- Two are needed per furnace, 800 a year. Each holds the front of a removable side plate to the base's side frame, with no screw to be seen.
- It sits on the plate's flat inner face and grips the frame's front rim, which is 15 mm thick, 10 mm wide and slopes 20°. The rim's outer face touches the plate.
- Datum: the rim's rear edge face, midway between two M4 cap heads. These stand on that face 115 mm apart, Ø7 and 4 mm high.
- To fit the plate, one holds it 10 mm too far back, lays it on the frame and slides it level toward the front. Its rear flange must stop it, not the hook.
- Load: the plate's weight, 0.3 kg.

A hook that enters the frame's window and then slides behind the rim needs a foot, a web and a toe. That is a strip of 1.5 mm 5052-H32, laser-cut and bent twice, then tumbled.

- **Toe:** the 10 mm level slide moves the hook 10 × cos 20° = 9.4 mm square to the rim. The toe overlaps the rim by 8 mm, so it still clears by 1.4 mm when the plate is offered up.
- **Web:** it leaves 15.3 mm between plate and toe, 0.3 mm more than the rim. It stops 2 mm behind the rim, so the plate's flange lands first.
- **Length:** the screw heads leave 115 − 7 = 108 mm. At 100 mm the hook sits between them with 4 mm at each end, of which the level slide uses 10 × sin 20° = 3.4 mm.
- **Foot:** bonded, as no screw may show. It is 20 mm deep, of which 17 is flat beyond the bend. That gives 1,700 mm² of bond for a 3 N plate.

The part in CadQuery (millimetres):

```python
"""Side hook. Its foot is bonded to a side plate, at x = 0; its toe slides forward behind the side frame's rim.
z points to the front, square to the rim's edge face; z = 0 is the web's front face, 2 mm behind that datum."""

import cadquery as cq

PLAY = 0.3  # between the rim and the toe
SIDE_T = 15
HOOK_T = 1.5
HOOK_L = 100
HOOK_FOOT = 20
HOOK_TOE = 10

reach = SIDE_T + PLAY
hook = (
    cq.Workplane("XZ")
    .polyline([(0, -HOOK_FOOT), (0, 0), (-reach, 0), (-reach, HOOK_TOE), (-reach - HOOK_T, HOOK_TOE),
               (-reach - HOOK_T, -HOOK_T), (-HOOK_T, -HOOK_T), (-HOOK_T, -HOOK_FOOT)])
    .close()
    .extrude(HOOK_L / 2, both=True)
)
for corners, radius in ((((0, 0), (-reach - HOOK_T, -HOOK_T)), 2 * HOOK_T), (((-reach, 0), (-HOOK_T, -HOOK_T)), HOOK_T)):
    edges = [hook.edges(cq.selectors.NearestToPointSelector((x, 0, z))).val() for x, z in corners]
    hook = hook.newObject(edges).fillet(radius)

result = hook
```
